Behind a router's carriage plate, 200 mm wide, sits the drive that pulls it along the beam; design what carries it. Datum: the plate's back face and centreline. Four M8 screws come through the plate at ±30 and ±86 mm. The reducer stands upright, its axis 120 mm back, with a 46 mm nose pointing down and M8 screws on a 64 mm square. Its pinion starts 23 mm below its mounting face; the rack's top lies 22 mm below that face, and the plate's four screws 10 mm. A spring bracket needs M5 threads at ±10 mm, 43 mm back. A cable chain hangs below, 80 mm to the right and 242 mm back, with a 28 x 58 mm cable window and M5 screws 38 mm before and behind it. Four 4 mm oil lines run down the plate's middle. Each side takes cover screws (M5) 40 and 190 mm back and a buffer (M6) at 125, all 8 mm below the reducer's mounting face. The pinion pushes 1.27 kN sideways and, as its teeth are helical, 0.45 kN up or down. 300 a year.

The reducer's position against the rack matters most, so the shelf is one milled plate of 6061-T6, 200 x 288 x 20 mm. All holes in its face come from one set-up, and those in the edges are drilled afterwards. At 20 mm thick it leaves 3 mm above the pinion and 2 mm above the rack, and still has depth for M8 threads in the front edge.

The pinion's push turns the shelf with 1270 x 120 = 152 N m. The outer M8 screws, 172 mm apart, hold that with 0.9 kN. The push up or down tips it with 450 x 120 = 54 N m. Against that the four screws have a lever of only 10 mm, half the shelf's thickness, so each takes 54 / 0.010 / 4 = 1350 N more. An outer screw then carries 2.25 kN, and a tightened M8 of class 8.8 clamps with some 15 kN.

A 52 mm hole gives the reducer's nose 3 mm all round, so the reducer can slide into mesh before it is locked. The chain's screws are sunk 9 mm. A 26 x 12 mm notch in the front edge passes the oil lines, and an M4 thread on top takes an earth lead.

The model, in CadQuery:

```python
"""Shelf. Carries the X reducer; y = 0 stands on the carriage plate's back."""

import cadquery as cq

SIDES = (-1, 1)
PITCH = {4: 0.7, 5: 0.8, 6: 1.0, 8: 1.25}
CLEAR = {5: 5.5}
SINK = {5: 10}
BLOCK_H = 30
RACK_H = 24
Y_RACK_BACK = 585
X_RACK_BACK = 500
MESH = 16
COLUMN_Y = 490
COLUMN_Z = Y_RACK_BACK - RACK_H - MESH
WEB_TOP = 419
FLANGE_T = 20
PINION_HOLE = 52
BEAM_SEAT = 1
COVER_TOP = WEB_TOP + FLANGE_T - BEAM_SEAT - 1
KNEE, CHIN, HEM = 175, 30, -7
COLUMN_FRONT = [(-198, HEM), (-218, CHIN), (-218, KNEE), (-26, WEB_TOP), (-26, COVER_TOP)]
COLUMN_REAR = [(132, HEM), (152, CHIN), (152, KNEE), (112, WEB_TOP), (112, COVER_TOP)]
BEAM_TUBE = (150, 250, 8, 12)
BEAM_Y = COLUMN_Y + (COLUMN_FRONT[-1][0] + COLUMN_REAR[-1][0]) / 2
BEAM_Z = COLUMN_Z + WEB_TOP + FLANGE_T - BEAM_SEAT + BEAM_TUBE[1] / 2
BEAM_FRONT = BEAM_Y - BEAM_TUBE[0] / 2
BEAM_TOP = BEAM_Z + BEAM_TUBE[1] / 2
STRIP_T = 8
HEAD_Y = BEAM_FRONT - STRIP_T - BLOCK_H
CARRIAGE_W = 200
HANGER_SINK = 9
SHELF_D, SHELF_T, SHELF_Z, SHELF_SCREW_US = 288, 20, BEAM_TOP + 25, (-86, -30, 30, 86)
COVER_SHELF_YS = (460, 610)
COVER_SHELF_Z = SHELF_Z + 12
X_BUFFER_Y = 545
HOUSING_Y = (-45, 160)
HOUSING_SLOTS = [(u, v) for u in (-32, 32) for v in (-32, 32)]
LUG_GAP = 6
LUG_SCREWS = [(-10, 26), (10, 26)]
X_PINION_Y = X_RACK_BACK + RACK_H + MESH
X_CHAIN_Y = 662
X_WINDOW_U = 80
WINDOW = (58, 28)
HANGER_SCREW = 38
SHELF_EARTH = (80, 160)
OIL_NOTCH = (26, 12)


def tap_blind(body, face, points, m, depth):
    """A thread of that depth, in a core hole that runs three pitches further."""
    body = body.copyWorkplane(face).pushPoints(points).hole(m, depth)
    return body.copyWorkplane(face).pushPoints(points).hole(core_drill(m), depth + 3 * PITCH[m])


def core_drill(m):
    return round(m - PITCH[m], 1)


def rounded(point, w, h, r):
    return (
        cq.Workplane("XY")
        .box(w, h, SHELF_T, centered=(True, True, False))
        .edges("|Z")
        .fillet(r)
        .translate((*point, 0))
    )


half, pinion_y, side_z = CARRIAGE_W / 2, X_PINION_Y - HEAD_Y, COVER_SHELF_Z - SHELF_Z
window = (X_WINDOW_U, X_CHAIN_Y - HEAD_Y)
lug_y = pinion_y + HOUSING_Y[0] - LUG_GAP

top = cq.Workplane("XY", origin=(0, 0, SHELF_T))
front = cq.Workplane("XZ", origin=(0, 0, SHELF_T / 2))

part = (
    cq.Workplane("XY")
    .box(CARRIAGE_W, SHELF_D, SHELF_T, centered=(True, False, False))
    .cut(rounded(window, *WINDOW[::-1], 8))
    .cut(rounded((0, 0), OIL_NOTCH[0], 2 * OIL_NOTCH[1], 7))
    .copyWorkplane(top)
    .pushPoints([(0, pinion_y)])
    .hole(PINION_HOLE)
    .copyWorkplane(top)
    .pushPoints([(u, pinion_y + v) for u, v in HOUSING_SLOTS])
    .hole(8)
    .copyWorkplane(top)
    .pushPoints([(-u, lug_y - v) for u, v in LUG_SCREWS])
    .hole(5)
    .copyWorkplane(top)
    .pushPoints([(window[0], window[1] + v) for v in (-HANGER_SCREW, HANGER_SCREW)])
    .cboreHole(CLEAR[5], SINK[5], HANGER_SINK)
)
part = tap_blind(part, top, [SHELF_EARTH], 4, 9)
part = tap_blind(part, front, [(u, 0) for u in SHELF_SCREW_US], 8, 18)
for side in SIDES:
    flank = cq.Workplane(cq.Plane(origin=(side * half, 0, side_z), xDir=(0, 1, 0), normal=(side, 0, 0)))
    part = tap_blind(part, flank, [(y - HEAD_Y, 0) for y in COVER_SHELF_YS], 5, 11)
    part = tap_blind(part, flank, [(X_BUFFER_Y - HEAD_Y, 0)], 6, 13)

result = part
```
